- Job: passes the push of a rubber track's tensioner into its recoil spring.
- Datum: the plane of the spring's front end, on the common axis.
- Spring: 106 mm outside, 66 mm inside, 20 mm wire. It presses with 17 kN as fitted and 23 kN after 20 mm of recoil.
- Ahead: a grease adjuster with a 46 mm hexagonal shoulder and an M24 stud 24 mm long. The shoulder may sit up to 15 mm ahead of the datum.
- Behind: a weldable steel tube, 42 mm outside and 25 mm bore, runs back inside the spring. It starts 18 mm behind the datum and pulls on the seat with up to 17 kN.
- Room: a flat roof 56 mm above the axis, walls 70 mm to each side.
- Mud and water get in.
- 200 a year.

Everything here is round and on one axis, so I turn the seat from bar. The tube has to hold 17 kN, and welding it on needs no thread inside the spring. That points to S355, zinc plated.

The flange matches the spring's 106 mm and passes the roof by 3 mm. It is 12 mm thick. The coils press at a radius of 43 mm and the flange is rooted at 31.5 mm, so 23 kN bends it with 23,000 × 11.5 / (π × 63) / (12² / 6) = 56 MPa.

A 63 mm pilot centres the spring with 3 mm of play, and a 2 mm chamfer leads the coils on. The pilot runs back 18 mm to meet the tube, and its end leaves a flat ledge of 8.5 mm round the tube for the weld. The bore takes the M24 stud over its whole 24 mm, while the hexagon's shoulder carries the push.

The part in CadQuery (millimetres):

```python
"""Spring seat. z = 0 is the flange's front face, 12 mm ahead of the datum, and z runs back into the spring."""

import cadquery as cq

SEAT_T = 12
SEAT_PILOT = 63
BARREL_STUD = 24
RECOIL = dict(wire=20, outer=106, active_coils=8, free_length=310, fitted_length=255, ends="closed")  # hot-coiled and preset; caged at 17 kN, twice the belt's pull at rated torque
SEAT_L = 30


def turned(*profile):
    """Revolves corners (radius, z) about z."""
    return cq.Workplane("XZ").polyline(profile).close().revolve(360, (0, 0), (0, 1))


def seat_profile():
    r, pilot = RECOIL["outer"] / 2, SEAT_PILOT / 2
    return [(r - 1, 0), (r, 1), (r, SEAT_T), (pilot, SEAT_T), (pilot, SEAT_L - 2), (pilot - 2, SEAT_L)]


seat = turned((BARREL_STUD / 2, 0), *seat_profile(), (BARREL_STUD / 2, SEAT_L))

result = seat
```
